Rain and dust must be kept out of the bearing at the foot of a drone motor. This part closes the bearing's bore at that end. Each arm has two motors: one stands, and the other hangs upside down, so its cover faces up.

Take the end face of the motor's base as datum. The bore there is 37.02 mm, and the bearing's outer ring stands 2 mm inside it. That ring has to stay free to slide, so nothing may press on it. A 25 mm cap on the end of the shaft turns at up to 2,750 rpm and sticks out 4 mm beyond the face. The base offers three M3 threads, 9 mm deep, on a 21.5 mm radius. The base's pilot is 51.9 mm across, and everything beyond its end face drops into a 52 mm pocket that runs 17 mm deep. On the hanging motor this pocket opens upward, and rain can stand about 12 mm deep in it.

The cover carries no thrust. Make 600 a year.

A shallow cup does this job, with sealant in its joint. I turn it from 6061-T6 bar, part it off and drill the screw holes in a jig.

The outside is 51 mm, so it enters the 52 mm pocket freely. A spigot of 36.8 mm centres it in the bore. The spigot is 1.5 mm high and so stops 0.5 mm short of the bearing's outer ring, which can still slide.

Inside, the hollow is 33 mm wide and reaches 4.5 mm beyond the end face. That leaves 4 mm around the turning cap and 0.5 mm past its end. The floor is 2 mm thick, enough for a part that only keeps weather out.

The rim is 6.5 mm thick and takes three countersunk M3 screws. A 12 mm screw then has about 5.5 mm of thread in the base.

Metal on metal, the rim wouldn't seal the joint. On the hanging motor, standing rain would creep through it to the bearing. So the rim's whole seating face gets a thin coat of neutral-cure silicone sealant before it is screwed on, kept off the spigot so that none reaches the bearing's ring. The coat also goes all round each screw hole, since water can come in under the screw heads. Whoever takes the cover off cleans both faces and coats the rim afresh.

CAD program (CadQuery, mm):

```python
"""Bearing cover. Its rim is seated in a thin coat of neutral-cure silicone sealant; the spigot stays clean."""

import math
import cadquery as cq

LEAD_IN = 0.5
CLEAR = {3: 3.4, 4: 4.5, 6: 6.6, 8: 8.4}  # clearance holes by screw
SINK_D = 6.8  # takes the head of ISO 10642 M3
FOOT_BEARING = (20, 37, 9, 25.5)
CAP_R, CAP_T, CAP_FLOOR, CAP_HOLLOW_R, CAP_SPIGOT_H = 25.5, 6.5, 2, 16.5, 1.5
CAP_SCREW_R = 21.5
CAP_SCREW_ANGLES = (90, 210, 330)


def polar(radius, angle):
    return radius * math.cos(math.radians(angle)), radius * math.sin(math.radians(angle))


def circle_of(radius, angles):
    return [polar(radius, angle) for angle in angles]


CAP_SCREWS = circle_of(CAP_SCREW_R, CAP_SCREW_ANGLES)


def half_section(points):
    """The face that a turned piece is revolved from: (radius, z) all round."""
    return cq.Workplane("XZ").polyline(points).close()


CAP_SPIGOT_R = FOOT_BEARING[1] / 2 - 0.1
CAP_PROFILE = [(0, -CAP_T), (CAP_R - 0.3, -CAP_T), (CAP_R, 0.3 - CAP_T), (CAP_R, 0), (CAP_SPIGOT_R, 0), (CAP_SPIGOT_R, CAP_SPIGOT_H - LEAD_IN),
               (CAP_SPIGOT_R - LEAD_IN, CAP_SPIGOT_H), (CAP_HOLLOW_R, CAP_SPIGOT_H), (CAP_HOLLOW_R, CAP_FLOOR - CAP_T), (0, CAP_FLOOR - CAP_T)]

# The screws enter from the underside, where the workplane's y runs along -Y
underside = cq.Workplane(cq.Plane(origin=(0, 0, -CAP_T), xDir=(1, 0, 0), normal=(0, 0, -1)))

cover = (
    half_section(CAP_PROFILE)
    .revolve(360, (0, 0), (0, 1))
    .copyWorkplane(underside)
    .pushPoints([(x, -y) for x, y in CAP_SCREWS])
    .cskHole(CLEAR[3], SINK_D, 90)
)

result = cover
```
